- What it is: the port half of an underwater vehicle's lower front fairing, flooded. Datum: the hull's axis; x aft, port −y, z up.
- Frame: underside at z = −4. M4 screws come down through it at (−236, −84), (−160, −106), (−66, −100), (106, −86), (−17, −168) and (56, −149).
- Pods: M4 screws enter from the side at (−205, −110, −36) and (60, −196, −9). Upright thruster rings of 111 mm stand at (−110, −161) and (136, −161).
- Joints: tail at x = 117, starboard half at y = 0, upper flank at z = 0.
- Inside: hull clamps to 80 mm radius, 20 mm thick, at x = −208 and 86, with ears out to y = −93; under them a keel 40 mm wide, down to z = −88; leads at 86 mm radius. An 8 mm web under the frame at y = −97.5, from x = −58 aft, reaches down to z = −36.
- Leads: five, up to 6 mm thick with 15 mm plugs, leave at (−138, −88, −98) through a clamp with two screws, 22 mm apart vertically.
- Reached from below: 44 mm trim discs at (22, −160), (−92, 0) and (56, 0); on the centreline between them a payload eye, 36 mm wide, at x = 13 and a 32 mm anode at x = −40.
- A gripper's beam, 30 mm wide, runs along the belly from x = −280 to −122, its top at z = −114. Its mount, 60 x 30 mm, passes the belly at x = −152.
- 20 a year.

A curved skin with posts, bosses and openings, at 20 a year, suits sintered PA12, painted. The nylon weighs about as much as water, so it hardly affects trim. From the nose at x = −261 to the tail joint the piece is 378 mm long, just inside a 380 mm powder bed.

The skin is 3 mm thick, but nearly 7 mm in a raised band along the belly and 6 mm behind the lead clamp. Six posts of 13 mm rise from it to the frame, each with a hole for a melted-in M4 insert; the pods' screws get inserts in bosses of their own.

Low on the side the skin swells into a flat cheek at y = −88, which gives the lead clamp a plane seat. Its port is 33 x 16 mm, so a 15 mm plug still passes with four leads already through.

The disc openings are 46 mm wide, 1 mm clear all round. The belly opening is half of a long slot shared with the other side. These openings also flood and drain the shell. The belly is cut away 0.3 mm above the gripper's beam.

The model, in CadQuery:

```python
"""Lower flank port."""

import math
import cadquery as cq

PRINT_GAP = 0.3
PILOT = {2: 1.6, 2.2: 1.7, 2.5: 2, 2.9: 2.3}  # for thread-forming screws
INSERT_D, INSERT_L, INSERT_HOLE_L = 5, 8, 12  # the stock M4 insert is made for a hole of this size
SHELL_ROWS = [  # x, half width, depth at the crown, depth of the wing, fullness
    (-261, 88, 88, 88, 2.0),
    (-240, 103, 101, 99, 2.1),
    (-210, 119, 110, 100, 2.2),
    (-170, 138, 115, 80, 2.5),
    (-110, 178, 116, 50, 3.6),
    (-50, 200, 113, 42, 4.6),
    (10, 204, 108, 40, 5.0),
    (70, 200, 101, 39, 4.6),
    (136, 172, 92, 39, 4.0),
    (190, 142, 78, 39, 3.6),
    (235, 123, 52, 35, 3.6),
    (262, 112, 33, 27, 3.6),
    (274, 104, 21, 19, 3.6),
    (280, 96, 10, 9, 3.6),
]
HUMP_Y = 150  # where the belly runs out into the wing
WALL = 3
SPINE_Y, SPINE_RISE, SEAM, BELLY_SINK = 40, 3.5, 1.2, 1  # the belly has a raised band, whose edges run into the skin
TAIL_SEAM_X, JOINT_GAP = 117, 0.4  # the powder bed takes 380 at most
FLANK_POSTS = [(-236, 84), (-160, 106), (-66, 100), (106, 86), (-17, 168), (56, 149)]  # x, y
POST_D = 13
CHEEK = [(-162, -55), (-162, -113), (-114, -113), (-45, -68), (-45, -55)]  # x, z
CHEEK_Y = 88
GLAND_X = -138
GLAND_Z = -98
GLAND_PORT = (33, 16)
GLAND_PITCH = 22
RING_D = 111
FRONT_V = (-110, 161)
REAR_V = (136, 161)
FRONT_ROOT_Y = 110
FRONT_ROOT_X = (-224, -188)
REAR_ROOT_Y = 112
REAR_ROOT_X = (196, 232)
TAB_Y = 196
FRONT_TAB_X = -35
REAR_TAB_X = 51
FRONT_WEB_IN = [(FRONT_ROOT_X[1], 120), (-158, 137)]
REAR_WEB_IN = [(170, 120), (REAR_ROOT_X[0], REAR_ROOT_Y)]
POD_SCREWS = [(-205, FRONT_ROOT_Y, -36), (60, TAB_Y, -9)]
BOSS_D = 11
BOSS_L = 13
RAIL_T = 8
CRADLE_CROWN = 78
KEEL_T = 10
KEEL_Z = -CRADLE_CROWN - KEEL_T
WEIGHT_D = 44
WELL_GAP = 1
KEEL_WEIGHTS = (-92, 56)
WING_WEIGHT_AT = (22, 160)
GRIP_AT = (-388, 16, -146)
CLAMP = [(-33, 22), (10, 22), (23, 9), (23, -10), (10, -23), (-18, -23), (-33, -8)]  # about the gripper's axis
BEAM_X = (-280, -122)
BEAM_W = 30
BEAM_T = 10
BEAM_Z = GRIP_AT[2] + CLAMP[0][1]
BLOCK_X = -152
BLOCK_L = 60
FAR = 150


def slab(x, y, z):
    """A block between two values on each axis."""
    block = cq.Workplane().box(abs(x[1] - x[0]), abs(y[1] - y[0]), abs(z[1] - z[0]))
    return block.translate((sum(x) / 2, sum(y) / 2, sum(z) / 2))


def running(lengths):
    """The distance at which each stretch starts, and the whole length."""
    starts = [0]
    for length in lengths:
        starts.append(starts[-1] + length)
    return starts


def stretch(starts, s):
    """The index of the last start that is not beyond s."""
    return sum(start <= s for start in starts) - 1


def smooth(rows, count):
    """Rows at even steps, on curves that pass through the given ones without overshoot."""
    steps = [math.hypot(b[0] - a[0], max(abs(v - u) for u, v in zip(a[1:4], b[1:4]))) for a, b in zip(rows, rows[1:])]
    rates = [[(v - u) / h for u, v in zip(a, b)] for a, b, h in zip(rows, rows[1:], steps)]
    slopes = [rates[0], *([2 * p * q / (p + q) if p * q > 0 else 0 for p, q in zip(a, b)] for a, b in zip(rates, rates[1:])), rates[-1]]
    starts, out = running(steps), []
    for i in range(count):
        s = i * starts[-1] / (count - 1)
        k = min(stretch(starts, s), len(steps) - 1)
        t, h = (s - starts[k]) / steps[k], steps[k]
        out.append([
            (1 + 2 * t) * (1 - t) ** 2 * a + t * (1 - t) ** 2 * h * p + t * t * (3 - 2 * t) * b + t * t * (t - 1) * h * q
            for a, b, p, q in zip(rows[k], rows[k + 1], slopes[k], slopes[k + 1])
        ])
    return out


def section(x, half, crown, wing, full, base):
    """One half of the outline across the shell: a rounded wing with a hump on it."""
    fine = []
    for k in range(401):
        c, s = math.cos(k * math.pi / 400), math.sin(k * math.pi / 400) if 0 < k < 400 else 0
        y = half * math.copysign(abs(c) ** (2 / full), c)
        hump = max(1 - (y / HUMP_Y) ** 2, 0) ** 2
        fine.append(cq.Vector(x, y, -(base + (wing - base + (crown - wing) * hump) * s ** (2 / full))))
    run = running([(b - a).Length for a, b in zip(fine, fine[1:])])
    points = [fine[0]]
    for k in range(1, 20):
        s = run[-1] * k / 20
        i = stretch(run, s)
        points.append(fine[i] + (fine[i + 1] - fine[i]) * ((s - run[i]) / (run[i + 1] - run[i])))
    points.append(fine[-1])
    ways = [cq.Vector(0, 0, -run[-1] / 20), cq.Vector(0, 0, run[-1] / 20)]
    curve = cq.Edge.makeSpline(points, tangents=ways, parameters=list(range(21)), scale=False)
    return cq.Wire.assembleEdges([curve, cq.Edge.makeLine(points[-1], points[0])])


def skin(inset=0):
    """The shell's body below the parting; with an inset, the room that far inside it."""
    rows = SHELL_ROWS
    if inset:
        near = [(rows[max(k - 1, 0)], rows[min(k + 1, len(rows) - 1)]) for k in range(len(rows))]
        rows = [
            (r[0], *(r[i] - inset * math.hypot(1, (b[i] - a[i]) / (b[0] - a[0]), 0.5 * (i > 1)) for i in (1, 2, 3)), r[4])
            for r, (a, b) in zip(rows, near)
        ]
        rows = [(rows[0][0] - 0.5, *rows[0][1:]), *rows[1:-1]]
    return cq.Solid.makeLoft([section(*row, -1 if inset else 0) for row in smooth(rows, 34)])


def band_section(x, half, crown, wing, full):
    """Belly between two creases: raised, with round shoulders, and running out toward nose and tail."""
    edge, nose = SPINE_Y - SEAM / 2, SHELL_ROWS[0][0]
    rise = (SPINE_RISE + BELLY_SINK) * max(1 - (2 * (x - nose) / (TAIL_SEAM_X - nose) - 1) ** 6, 0)
    ys = [edge * math.sin(k * math.pi / 18) / math.sin(8 * math.pi / 18) for k in range(-8, 9)]
    belly = [(wing + (crown - wing) * (1 - (y / HUMP_Y) ** 2) ** 2) * (1 - abs(y / half) ** full) ** (1 / full) for y in ys]
    points = [cq.Vector(x, y, -(z - BELLY_SINK + rise * (1 - (y / edge) ** 12))) for y, z in zip(ys, belly)]
    sides = cq.Wire.makePolygon([points[-1], cq.Vector(x, edge, -50), cq.Vector(x, -edge, -50), points[0]])
    return cq.Wire.assembleEdges([cq.Edge.makeSpline(points, parameters=ys), *sides.Edges()])


def band():
    return cq.Solid.makeLoft([band_section(*row) for row in smooth(SHELL_ROWS, 34) if row[0] < REAR_V[0] + 20])


def pod_notches(grow=0):
    """What the starboard pods take out of the shell."""
    far, r = 300, RING_D / 2 + PRINT_GAP
    front = [
        (-far, FRONT_ROOT_Y),
        (FRONT_ROOT_X[1] + PRINT_GAP, FRONT_ROOT_Y),
        *[(x + PRINT_GAP, y - PRINT_GAP) for x, y in FRONT_WEB_IN],
        FRONT_V,
        (FRONT_V[0] + r, FRONT_V[1]),
        (FRONT_V[0] + r, TAB_Y),
        (FRONT_TAB_X + PRINT_GAP, TAB_Y),
        (FRONT_TAB_X + PRINT_GAP, far),
        (-far, far),
    ]
    rear = [
        (REAR_TAB_X - PRINT_GAP, far),
        (REAR_TAB_X - PRINT_GAP, TAB_Y),
        (REAR_V[0] - r, TAB_Y),
        (REAR_V[0] - r, REAR_V[1]),
        REAR_V,
        *[(x - 1, y) for x, y in REAR_WEB_IN],
        (far, REAR_ROOT_Y),
        (far, far),
    ]
    plan = (
        cq.Sketch()
        .push([FRONT_V, REAR_V])
        .circle(r)
        .reset()
        .polygon([*front, front[0]])
        .polygon([*rear, rear[0]])
        .clean()
    )
    outline = cq.Workplane().newObject(plan.faces().vals()).wires().toPending()
    if grow:
        outline = outline.offset2D(grow, "intersection")
    return outline.extrude(2 * FAR, combine=False).translate((0, 0, -FAR))


def cheek(inset=0):
    depth = CHEEK_Y - 2 * inset
    outline = cq.Workplane("XZ", origin=(0, depth, 0)).polyline(CHEEK).close()
    if inset:
        outline = outline.offset2D(-inset)
    return outline.extrude(2 * depth).edges("|Y and <Z").fillet(6 - inset)


def post_cylinders(d, depth):
    """Cylinders down from the top of each post."""
    return cq.Workplane(origin=(0, 0, -RAIL_T / 2)).pushPoints(FLANK_POSTS).circle(d / 2).extrude(-depth)


def boss_cylinder(at, d, depth):
    """A cylinder inward from a pod screw's seat."""
    return cq.Workplane("XZ", origin=at).circle(d / 2).extrude(depth)


def shell():
    """The lower shell with its starboard fittings, before it is parted into its pieces."""
    room = (
        cq.Workplane(obj=skin(WALL))
        .union(cheek(WALL))
        .cut(pod_notches(WALL))
        .cut(post_cylinders(POST_D, FAR))
    )
    for at in POD_SCREWS:
        room = room.cut(boss_cylinder(at, BOSS_D, BOSS_L))

    body = (
        cq.Workplane(obj=skin())
        .union(cq.Workplane(obj=band()))
        .union(cheek())
        .cut(room)
        .cut(pod_notches())
        .cut(post_cylinders(INSERT_D, INSERT_HOLE_L))
    )
    for at in POD_SCREWS:
        body = body.cut(boss_cylinder(at, INSERT_D, INSERT_L + 2))
    return body


def lead_port(depth):
    """The opening under the gland, and the pilot holes of its two screws."""
    frame = cq.Workplane("XZ", origin=(GLAND_X, CHEEK_Y, GLAND_Z))
    opening = frame.rect(*GLAND_PORT).extrude(depth).edges("|Y").fillet(4)
    screws = (
        cq.Workplane("XZ", origin=(GLAND_X, CHEEK_Y, GLAND_Z))
        .pushPoints([(0, GLAND_PITCH / 2), (0, -GLAND_PITCH / 2)])
        .circle(PILOT[2.9] / 2)
        .extrude(depth)
    )
    return opening.union(screws)


def make_lower_flank_starboard():
    # openings for weights, eye and anode, which also flood the shell
    keel_opening = (
        cq.Workplane(origin=(sum(KEEL_WEIGHTS) / 2, 0, -RAIL_T))
        .slot2D(max(KEEL_WEIGHTS) - min(KEEL_WEIGHTS) + WEIGHT_D + 2 * WELL_GAP, WEIGHT_D + 2 * WELL_GAP)
        .extrude(-150)
    )
    wing_opening = (
        cq.Workplane(origin=(*WING_WEIGHT_AT, -RAIL_T))
        .circle(WEIGHT_D / 2 + WELL_GAP)
        .extrude(-150)
    )
    return (
        shell()
        .intersect(slab((-300, TAIL_SEAM_X - JOINT_GAP), (JOINT_GAP / 2, 300), (-200, 200)))
        .cut(slab((BLOCK_X - BLOCK_L / 2 - 1, BLOCK_X + BLOCK_L / 2 + 1), (-1, BEAM_W / 2 + 1), (KEEL_Z, -150)))
        .cut(slab(BEAM_X, (-1, BEAM_W / 2 + 1), (BEAM_Z + BEAM_T + PRINT_GAP, -150)))
        .cut(keel_opening)
        .cut(wing_opening)
        .cut(lead_port(2 * WALL + 1))
    )


result = make_lower_flank_starboard().mirror("XZ")
```
